A stop cylinder raises this part 40 mm to catch a brake disc on two moving chains and centre it for printing. The datum is the piston's axis, at its 20 mm top face, which has an M6 thread and lies 27 mm below the chains' top when down. The caught disc, 320 mm in diameter with a ring 24 mm thick, must rest with its centre 175 mm upstream. The chain liners leave 67 mm free on each side. A hardened 12 mm pin, held in this part 54 mm to one side of the piston, slides in the bar below and keeps the part square. Discs weigh up to 25 kg and arrive at 0.21 m/s. The maker builds 15 machines a year, with one each.

Two flanks centre the disc as the chains draw it in. The part may be 134 mm wide, so I make it 130. Flanks at 18° touch the disc at 160 × sin 18° = 49 mm from the centre, safely on the flank. At 30° they would touch at 80 mm, outside the part.

The vee's point is cut off 12 mm before the piston's axis. That leaves 3 mm to the disc and 6.5 mm of steel before the screw's counterbore; a full point would leave 1.3 mm.

At 20 mm thick, it lies 7 mm under the chains when down and overlaps the ring by 11 mm when up. C45, milled from a block and blackened, takes the blows: ½ × 25 × 0.21² = 0.55 J. The pin is pressed into an 11.97 mm hole, and one M6 screw holds the vee to the piston.

The model, in CadQuery:

```python
"""Marking vee."""

import math
import cadquery as cq

CLEAR = {3: 3.4, 4: 4.5, 5: 5.5, 6: 6.6, 8: 9, 10: 11, 12: 13.5}
COUNTERBORE = {5: 9.5, 6: 11, 8: 14.5, 10: 17.5, 12: 19.5}
TIGHT = {5: 4.97, 6: 5.97, 10: 9.97, 12: 11.97}  # reamed holes into which ISO 2338 and ISO 8734 m6 pins are pressed


def mirrored(half):
    """A whole outline from its half on the positive side."""
    return [*half, *[(-u, v) for u, v in reversed(half) if u]]


PORTAL_X = (3160, 3835)
STOP_X = (965, 2070, 3400)
VEE_PIN = (0, -54)
VEE_PIN_D = 12  # hardened: it takes the blow of a disc that meets one flank first
PAD_T = 20
PAD_SEAT = 9
NARROW_VEE = (65, 18)


def vee(setback, reach, degrees):
    """The chains draw the disc into the vee, which centres it setback before the piston; the pin keeps the vee square"""
    angle, throat = math.radians(degrees), DISC_D / 2 + 3 - setback
    apex = DISC_D / 2 / math.cos(angle) - setback
    half = [((apex - throat) / math.tan(angle), throat), (reach, apex - reach * math.tan(angle)), (reach, 22)]
    return (
        cq.Workplane("XY")
        .polyline([(v, u) for u, v in mirrored(half)])
        .close()
        .extrude(PAD_T)
        .edges("|Z")
        .fillet(7)
        .faces(">Z")
        .workplane(origin=(0, 0, 0))
        .cboreHole(CLEAR[6], COUNTERBORE[6], PAD_T - PAD_SEAT)
        .pushPoints([VEE_PIN])
        .hole(TIGHT[VEE_PIN_D])
    )


DISC_D = 320
MARKER_X = 65

result = vee(STOP_X[2] - PORTAL_X[0] - MARKER_X, *NARROW_VEE)
```
